- The turning elbow of a robot arm. It links the elbow drive to the forearm's roll drive and houses that drive's motor and a cable coil of about 84 mm.
- Datum: elbow axis, mid-plane; z toward the hand, y left, x front.
- Drive output at y = 38: 58 mm diameter, eight M4 on 42 mm, and a radial slot for a 4 mm dowel. A fixed boss, 104 mm across, reaches in to y = 43, and the drive's fixed case, 74 mm across, to y = 40.
- Right side: bearing 65 mm outside, 7 mm wide, from y = -50 to -43. Cables enter through it.
- Next housing: joint face at z = 97, centred on x = -10; four M4 on a 70 mm square; 4 mm dowels at (-42, -25) and (42, 25) from that centre.
- Turns -125° to 155° between cheeks 106 mm apart. Within a degree past each end it strikes polyurethane stops on the upper arm: two on its back, at y = ±20 and z = 74, and one on its front at the joint face, at y = 38.
- Peak torque 82 N m.
- Two M3 accessory threads on the back, 56 mm apart; a 4 mm setting hole on the right, at x = 0 and z = 48, in line with the cheek's at 0°.
- 1,500 a year.

The part is a hollow box with a round end, open toward the hand. The drive's pad and the bearing's rim stand into it from both sides, so a solid core could not be drawn out and it needs a sand core. I cast it in A356, heat treat it to T6 and mill the seats. General walls are 4 mm.

It is 102 mm wide, which leaves 2 mm to each cheek. On the left, a 108 mm recess clears the fixed boss by 2 mm all round. At its floor a 1.5 mm deep pilot centres the housing on the output. The floor runs 0.5 mm clear of the drive's case.

The screws pass a 6 mm pad. At about 3.75 kN each they hold 8 x 3,750 x 0.15 x 0.021 = 94.5 N m by friction, against 82. The dowel hole is reamed tight, because the pin is pressed in here and only slides in the drive.

The bearing seat is 7.5 mm deep, so the ring can float by 0.5 mm. Behind it a 61 mm way leaves a 2 mm shoulder and lets the cables in.

Solid corners at the joint face carry the four M4 threads.

The two rear stops strike the back's 4 mm wall. A hit at full speed is still to be tested.

CAD program (build123d, mm):

```python
"""Elbow housing. J3 is the elbow's joint, and J4 the forearm's roll."""

import math
from functools import cache
from typing import NamedTuple
from build123d import *

SHOULDER_HEIGHT = 345
ARM_LENGTH = 305
ELBOW_OFFSET = 10
STOCK = 1.5
DRAFT = 1.5
LEAD_IN = 0.5
THIN_WALL = 4
DRILL_POINT = 140
PITCH = {2: 0.4, 2.5: 0.45, 3: 0.5, 4: 0.7, 5: 0.8, 6: 1, 10: 1.5, 12: 1}
TAP_DRILL = {2.5: 2.05, 3: 2.5, 4: 3.3, 5: 4.2, 6: 5, 12: 11}
CLEAR = {2: 2.4, 2.5: 2.9, 3: 3.4, 4: 4.5, 5: 5.5, 6: 6.6, 10: 12}
DOWEL = (4, 12)
SMALL_DOWEL = (3, 8)
MASTER_PIN = 4
DOWEL_PRESS = 0.02
UP = (0, 0, 1)
LEFT = (0, 1, 0)
RIGHT = (0, -1, 0)
FRONT = (1, 0, 0)
BACK = (-1, 0, 0)


class Bearing(NamedTuple):
    """A deep groove ball bearing."""
    bore: float
    od: float
    width: float
    grams: float


class Reducer(NamedTuple):
    """A closed strain wave unit. Its flange's input side lies on z = 0, and the output looks up."""
    size: int
    ratio: int
    rated: float
    peak: float
    grams: tuple  # housing, flexspline, wave generator
    od: float  # flange: diameter, thickness, bolt circle, screws, thread
    flange: float
    pcd: float
    count: int
    thread: float
    body: float  # spigot on both sides of the flange, h7, and its depth on the input side
    depth: float
    out: float  # output: diameter, height of its face, bolt circle, screws, thread
    rise: float
    out_pcd: float
    out_count: int
    out_thread: float
    shaft: float  # input shaft: diameter, bore, end below z = 0
    bore: float
    stub: float
    back_pcd: float = 0  # threads in the input cover, for a motor or its pillars
    back_thread: float = 0
    back_angles: tuple = (45, 135, 225, 315)
    sunk: float = 0  # depth of the flange's counterbores
    step: float = 2  # the output stands this far above the housing, and centres the next link
    tilt: float = 0  # moment that the output bearing may carry, where that decides its size
    clip: float = 0  # radius of a cable clip's thread in the input cover
    bearing: Bearing = None  # two of them carry a solid input shaft against its belt: one in the input cover, one in the output
    slotted: bool = True  # the output has a radial slot for the link's dowel, or else a round hole for its diamond pin

    @property
    def dowel(self):
        return DOWEL if self.out_thread == 4 else SMALL_DOWEL

    @property
    def journal(self):
        """The input shaft inside the case; a solid one steps down to its pulley's seat."""
        return self.bearing.bore if self.bearing else self.shaft


class Support(NamedTuple):
    """A thin section bearing in a link, on a flanged hub in the cheek opposite the reducer."""
    bore: float
    od: float
    width: float
    grams: int
    step: float  # hub: length of its shoulder and of its pilot, flange diameter and thickness, cable bore, bolt circle, thread
    pilot: float
    flange: float
    thick: float
    way: float
    pcd: float
    thread: float
    play: float = 0.03  # of the pilot in its seat
    mouth: float = LEAD_IN  # chamfer at both ends of the cable bore


class Cut(NamedTuple):
    """A machined feature. Each place lies at its mouth, with Z pointing out of the metal."""
    kind: str  # drill, tap, ream, spot (flat drill), pocket, seat (a fitting bore or slot with a lead-in), arc (a curved groove) or face
    places: list
    d: float
    depth: float
    size: tuple = (0, 0)  # a pocket's or face's straight lengths between its round corners; an arc's radius, and its angle to each side of X


def face(way, x=0, y=0, z=0, turn=0):
    """A place on a face that looks along way."""
    return Plane((x, y, z), LEFT if way[0] else FRONT, way).location * Rot(0, 0, turn)


def ring(place, pcd, count, start=0):
    return [place * Rot(0, 0, start + 360 * k / count) * Pos(pcd / 2, 0, 0) for k in range(count)]


def lifted(places, height):
    return [place * Pos(0, 0, height) for place in places]


def flipped(places, height=0):
    return [place * Pos(0, 0, height) * Rot(180, 0, 0) for place in places]


def floor(kind, places, d, height, size=(0, 0)):
    """A cut that is given by its floor, and clears the metal up to height above it."""
    return Cut(kind, lifted(places, height), d, height, size)


def clocking(r, place):
    """The dowel that clocks a link on a reducer's output, midway between two screws. Z of the place looks out of the output."""
    return ring(place, r.out_pcd, 1, 180 + 180 / r.out_count)


def clocking_hole(r, place, depth):
    """The pin is pressed into the link, so that no press force passes the reducer's bearing."""
    return Cut("ream", flipped(clocking(r, place)), r.dowel[0] - DOWEL_PRESS, depth)


J3_REDUCER = Reducer(20, 100, 40, 82, (570, 190, 95), 94, 6, 84, 12, 3, 74, 5, 58, 18, 42, 8, 4, 12, 0, 16, bearing=Bearing(15, 24, 5, 7))  # 6802
PAD_WAY = {"J2": 36, "J3": 26, "J5": 20}  # cored holes in the pads that the solid outputs bolt to
J3_SUPPORT = Support(50, 65, 7, 51, 2, 7, 84, 4, 42, 75, 4, play=0.5)  # the cheek is loose, so this hub floats: its bearing centres it before its screws are tightened
FLOAT = 0.5
ELLIPSE_POLES = [(1, 0.3314), (0.8657, 0.6314)]  # inner poles of a quarter ellipse, as a Bezier curve
SHOULDER_ROWS = [(172, -98, 98, 98, 0, 0), (226, -98, 97, 98, 0, 0), (238, -96, 91, 98, 0.02, 0), (250, -92, 79, 99, 0.1, 1), (266, -88, 76, 101, 0.23, 5), (292, -78, 86, 106, 0.44, 12), (320, -63, 97, 110, 0.59, 18), (SHOULDER_HEIGHT, -52, 106, 111, 0.64, 21)]
ARM_ROWS = [(0, -76, 76, 59, 0.95, 0), (40, -70, 69, 59, 0.93, 0), (82, -61, 58, 59, 0.85, 0), (115, -60, 53, 66, 0.77, 0), (150, -64, 50, 81, 0.7, 0), (190, -69, 50, 91, 0.69, 0), (240, -71, 57, 94, 0.7, 0), (ARM_LENGTH, -68, 68, 93, 0.7, 0)]
SCOOP_ROWS = [(18, 76, 176, 42, 0.25, 0), (62, 51, 151, 45, 0.28, 0), (90, 32.5, 132.5, 51, 0.28, 0), (127, 14.5, 114.5, 59, 0.25, 0), (170, 9.5, 109.5, 56.5, 0.62, 0), (220, -13, 87, 54, 0.78, 0)]  # the hollow in the upper arm that the forearm folds into; this part does not use it
ELBOW_ROWS = [(0, -67, 67, 51, 0.93, 0), (45, -71, 50, 51, 0.88, 0), (97, -67, 42, 51, 0.83, 0), (182, -60, 40, 51, 0.8, 0)]
FOREARM_ROWS = [(-126, -50, 50, 51, 0.8, 0), (-60, -49, 49, 51, 0.72, 0), (0, -47.5, 47.5, 51, 0.65, 0)]
SKINS = {"shoulder": (SHOULDER_ROWS, (False, True), 7), "arm": (ARM_ROWS, (True, True), 12), "scoop": (SCOOP_ROWS, (False, False), 12), "elbow": (ELBOW_ROWS, (True, False), 8), "forearm": (FOREARM_ROWS, (False, True), 20)}  # rows, ends that are barrels, step
J3_MASTER = 48  # a pin through cheek and elbow, this far beyond the axis, finds J3's zero
J3_OUTPUT_Y = 38
J3_BOSS = 104
ELBOW_SEAM = 97
ELBOW_FACE = -50
ELBOW_PAD = 6
STRIP_X, STRIP_Z, STRIP_LONG, STRIP_HOLES = -72, 48, 76, 56
CORNER_FILL = 60
CORNER_SCREWS = 70
CORNER_DOWELS = [(-42, -25), (42, 25)]


def on_j4(way, z, turn=0):
    return face(way, -ELBOW_OFFSET, 0, z, turn)


J4_CORNERS = [on_j4(UP, ELBOW_SEAM) * p for p in GridLocations(CORNER_SCREWS, CORNER_SCREWS, 2, 2).locations]
J4_DOWELS = [on_j4(UP, ELBOW_SEAM) * Pos(*p) for p in CORNER_DOWELS]
J3_OUTPUT_SCREWS = ring(face(RIGHT, y=J3_OUTPUT_Y - ELBOW_PAD), J3_REDUCER.out_pcd, J3_REDUCER.out_count)
ELBOW_CUTS = {
    "front face": floor("face", [on_j4(UP, ELBOW_SEAM)], 50, 4, (130, 120)),
    "corner threads": Cut("tap", J4_CORNERS, 4, 10),
    "dowel holes": Cut("ream", J4_DOWELS, DOWEL[0], 6),
    "reducer recess": floor("pocket", [face(LEFT, y=J3_OUTPUT_Y + 1.5)], J3_BOSS + 4, 12),
    "J3 pilot": Cut("seat", [face(LEFT, y=J3_OUTPUT_Y + 1.5)], J3_REDUCER.out, 1.5),
    "J3 screw holes": Cut("drill", flipped(J3_OUTPUT_SCREWS, -ELBOW_PAD), CLEAR[4], ELBOW_PAD + 2),
    "J3 dowel hole": clocking_hole(J3_REDUCER, face(RIGHT, y=J3_OUTPUT_Y), ELBOW_PAD + STOCK),
    "side face": floor("pocket", [face(RIGHT, y=ELBOW_FACE)], J3_SUPPORT.od + 8, 2),
    "bearing seat": Cut("seat", [face(RIGHT, y=ELBOW_FACE)], J3_SUPPORT.od, J3_SUPPORT.width + FLOAT),
    "cable way": Cut("pocket", [face(RIGHT, y=ELBOW_FACE + J3_SUPPORT.width + FLOAT)], J3_SUPPORT.od - 4, 5),
    "J3 screw face": floor("pocket", [face(RIGHT, y=J3_OUTPUT_Y - ELBOW_PAD)], 54, 2),
    "J3 mastering hole": Cut("ream", [face(RIGHT, 0, ELBOW_FACE - STOCK, J3_MASTER)], MASTER_PIN, 6),
    "accessory strip": floor("pocket", [face(BACK, STRIP_X, 0, STRIP_Z)], 19.05, 4, (STRIP_LONG, 0)),
    "accessory threads": Cut("tap", ring(face(BACK, STRIP_X, 0, STRIP_Z), STRIP_HOLES, 2), 3, 5),
}


def row_at(rows, z, barrels):
    """A row's values at z, on curves that pass through the rows without overshoot, and run level into a barrel."""
    steps = [b[0] - a[0] for a, b in zip(rows, rows[1:])]
    rates = [[(v - u) / h for u, v in zip(a[1:], b[1:])] for a, b, h in zip(rows, rows[1:], steps)]
    inner = [[2 * p * q / (p + q) if p * q > 0 else 0 for p, q in zip(a, b)] for a, b in zip(rates, rates[1:])]
    lean = math.tan(math.radians(rows[-1][5]))
    slopes = [[0] * 5 if barrels[0] else rates[0], *inner, [lean, lean, 0, 0, 0] if barrels[1] else rates[-1]]
    k = max(i for i, row in enumerate(rows[:-1]) if i == 0 or row[0] <= z)
    t, h = (z - rows[k][0]) / steps[k], steps[k]
    return [(1 + 2 * t) * (1 - t) ** 2 * a + t * (1 - t) ** 2 * h * p + t * t * (3 - 2 * t) * b + t * t * (t - 1) * h * q for a, b, p, q in zip(rows[k][1:], rows[k + 1][1:], slopes[k], slopes[k + 1])]


def section(z, back, front, half, full, tilt):
    """Four quarters between an ellipse and a rectangle. Full sections lean in from the parting at Y = 0 by the draft."""
    a, lean = (front - back) / 2, half * math.tan(math.radians(DRAFT)) * min(1, 4 * full)
    poles = [(u + full * (1 - u), v + full * (1 - v)) for u, v in ELLIPSE_POLES]
    poles = [(1, 0), *poles, *[(v, u) for u, v in poles[::-1]], (0, 1)]
    at = Pos((back + front) / 2, 0, z) * Rot(0, tilt, 0)
    return [Edge.make_bezier(*[(at * Pos(x * u * (a - lean * v), y * v * half)).position for u, v in poles[:: x * y]]) for x, y in ((1, 1), (-1, 1), (-1, -1), (1, -1))]


@cache
def skin(link, wall=0):
    """A link's outside, lofted through its rows and turned round its joint axes; with wall, the room inside."""
    rows, barrels, step = SKINS[link]
    count, sections = round((rows[-1][0] - rows[0][0]) / step), []
    for k in range(count + 1):
        z = rows[0][0] + (rows[-1][0] - rows[0][0]) * k / count
        row, below, above = (row_at(rows, z + dz, barrels) for dz in (0, -0.5, 0.5))
        thick = [wall if k in (0, count) else wall * math.hypot(1, b - a) for a, b in zip(below, above)]
        sections.append(section(z, row[0] + thick[0], row[1] - thick[1], row[2] - thick[2], *row[3:]))
    faces = list(Shell.make_loft([Wire(edges) for edges in sections]).faces())
    for edges, way, barrel in zip((sections[0], sections[-1]), (LEFT, RIGHT), barrels):
        faces += [Face.revolve(edge, 180, Axis(edges[0] @ 1, way)) for edge in (edges[3], edges[0])] if barrel else [Face(Wire(edges))]
    return Solid(Shell(faces))


def block(x0, x1, y0, y1, z0, z1):
    return Solid.make_box(abs(x1 - x0), abs(y1 - y0), abs(z1 - z0), Plane((min(x0, x1), min(y0, y1), min(z0, z1))))


def rod(place, d, start, end):
    """A cylinder on a place's Z axis."""
    return Solid.make_cylinder(d / 2, abs(end - start), Plane(place * Pos(0, 0, min(start, end))))


def pin(x, z, d, y0, y1):
    """A cylinder across a link."""
    return rod(face(LEFT, x, 0, z), d, y0, y1)


def turned(outline):
    """An outline of radii and heights, turned about Z."""
    return Solid.revolve(Face(Wire.make_polygon([(r, 0, z) for r, z in outline])), 360, Axis.Z)


def end_stock(z, way, half):
    """What lies beyond an end face that is cast with stock, and with draft from the parting."""
    edge, rise = z + way * STOCK, way * math.tan(math.radians(DRAFT))
    outline = [(-2 * half, edge - rise * half), (0, edge + rise * half), (2 * half, edge - rise * half), (2 * half, z + way * 400), (-2 * half, z + way * 400)]
    return Solid.extrude(Face(Wire.make_polygon([(-200, y, z) for y, z in outline])), (400, 0, 0))


@cache
def cutter(kind, d, depth, size):
    """The metal that one cut takes, with its mouth at the origin."""
    r, point = d / 2, 1 / math.tan(math.radians(DRILL_POINT / 2))
    if kind == "drill":
        return turned([(0, 0), (r, 0), (r, -depth), (0, -depth - r * point)])
    if kind in ("tap", "ream"):
        core, deep = (TAP_DRILL[d] / 2, depth + 3 * PITCH[d]) if kind == "tap" else (r - 0.1, depth + 1)
        return turned([(0, 0), (r, 0), (r, -depth), (core, -depth), (core, -deep), (0, -deep - core * point)])
    if kind == "seat" and not size[0]:
        return turned([(0, 0), (r + LEAD_IN, 0), (r, -LEAD_IN), (r, -depth), (0, -depth)])
    with BuildPart() as room:
        with BuildSketch():
            if kind == "arc":
                SlotArc(Edge.make_circle(size[0], start_angle=-size[1], end_angle=size[1]), d)
            elif size[1]:
                RectangleRounded(size[0] + d, size[1] + d, r)
            elif size[0]:
                SlotCenterToCenter(size[0], d)
            else:
                Circle(r)
        extrude(amount=-depth)
        if kind == "seat":
            with BuildSketch():
                SlotCenterToCenter(size[0], d + 2 * LEAD_IN)
            extrude(amount=-LEAD_IN, taper=45)
    return room.part.solid()


def machine(cuts):
    """Takes the listed cuts out of the piece that is being built, one feature after the other."""
    for cut in cuts.values():
        add([cutter(cut.kind, cut.d, cut.depth, cut.size).moved(place) for place in cut.places], mode=Mode.SUBTRACT)


def corner_fills(z0, z1):
    """The four solid corners that carry the screws between elbow and J4 housing."""
    return [block(CORNER_FILL / math.sqrt(2), 90, -40, 40, z0, z1).moved(Pos(-ELBOW_OFFSET, 0, 0) * Rot(0, 0, a)) for a in (45, 135, 225, 315)]


@cache
def elbow_outside():
    with BuildPart() as outside:
        add(skin("elbow"))
        add(turned([(0, -STRIP_LONG / 2), (7, -STRIP_LONG / 2), (8.2, 0), (7, STRIP_LONG / 2), (0, STRIP_LONG / 2)]).moved(face(LEFT, STRIP_X + 5.5, 0, STRIP_Z)))
        add(end_stock(ELBOW_SEAM, 1, 51), mode=Mode.SUBTRACT)
    return outside.part


@cache
def elbow_core():
    with BuildPart() as core:
        add(skin("elbow", THIN_WALL))
        add(block(-90, 90, -60, 60, ELBOW_SEAM + 22, 200), mode=Mode.SUBTRACT)
        add(corner_fills(ELBOW_SEAM - 15, 200), mode=Mode.SUBTRACT)
        add([pin(0, 0, J3_BOSS + 13, J3_OUTPUT_Y - 3, 52), pin(0, 0, 66, J3_OUTPUT_Y - ELBOW_PAD - STOCK, 40), pin(0, 0, J3_SUPPORT.od + 12, -52, ELBOW_FACE + 11)], mode=Mode.SUBTRACT)
        add(block(-80, STRIP_X + 9, -34, 34, STRIP_Z - 5, STRIP_Z + 5), mode=Mode.SUBTRACT)
        add(pin(0, 0, J3_BOSS + 4 - 2 * STOCK, J3_OUTPUT_Y + 1.5 + STOCK, 70))
        add(pin(0, 0, PAD_WAY["J3"], 20, 50))
        add(pin(0, 0, J3_SUPPORT.od - 4 - 2 * STOCK, -70, -30))
    return core.part


with BuildPart() as elbow:
    add(elbow_outside())
    add(elbow_core(), mode=Mode.SUBTRACT)
    machine(ELBOW_CUTS)

result = elbow.part
```
